The printed head of a robot bird has to come off its neck spindle for service, with one hex key from behind. This part sits inside the head and makes the joint.

Heights are from the neck face. The spindle is 8 mm, ends at 40, and has a flat 0.5 mm deep centred at 34, facing the back of the head. A key hole in the nape lines up with it. The head offers a round pocket of 30.6 mm with its ceiling at 40, and two M3 threaded inserts in the ceiling, 11 mm either side of the axis. Below, a rubber seal 14.4 mm across rises to 26, and the bearing housing ends at 21.5.

The servo can give 0.6 N m steadily and 1.8 N m at its peak. Damp air. We want 60 a year.

A plain disc, 30 mm in diameter and 12 mm thick, centres in the pocket and bears on its ceiling. It is turned from 6061-T6 bar and cross-drilled, because a thread cut in nylon would not stand repeated tightening.

The bore is 8.05 mm, an easy slide by hand, with a small chamfer below to find the spindle. An M4 set screw enters radially at half height, in 11 mm of thread, and lands on the flat. At 1.2 kN it holds 1,200 x 0.15 x 7.5 mm = 1.35 N m by friction, and at the peak the flat stops any slip.

Two 3.4 mm holes let M3 x 16 screws pass up into the inserts. At 1.8 N m each carries 82 N. Their heads hang 3 mm below the disc, where they clear the seal by 1 mm at the side. The underside lies at 28, 2 mm above the seal.

CAD program (OpenSCAD, mm):

```openscad
// Head hub. z = 0 is its underside, 28 mm above the neck face; -x points to the back of the head.

$fn = 96;

HUB_D = 30;
HUB_BORE = 8.05;
HUB_L = 12;
HUB_SCREW_R = 11;
CLEAR_3 = 3.4;  // ISO 273
CHAMFER = 0.5;
CROSS_HOLE_R = 2;
eps = 0.01;

module hub_body() {
    rotate_extrude()
        polygon([
            [0, 0],
            [HUB_D / 2, 0],
            [HUB_D / 2, HUB_L - CHAMFER],
            [HUB_D / 2 - CHAMFER, HUB_L],
            [0, HUB_L]
        ]);
}

module bore() {
    rotate_extrude()
        polygon([
            [0, -eps],
            [HUB_BORE / 2 + CHAMFER + eps, -eps],
            [HUB_BORE / 2, CHAMFER],
            [HUB_BORE / 2, HUB_L + eps],
            [0, HUB_L + eps]
        ]);
}

module hub() {
    difference() {
        hub_body();
        bore();
        for (y = [HUB_SCREW_R, -HUB_SCREW_R])
            translate([0, y, -eps])
                cylinder(h = HUB_L + 2 * eps, d = CLEAR_3);
        translate([0, 0, HUB_L / 2])
            rotate([0, -90, 0])
                cylinder(h = HUB_D / 2 + eps, r = CROSS_HOLE_R);
    }
}

hub();
```
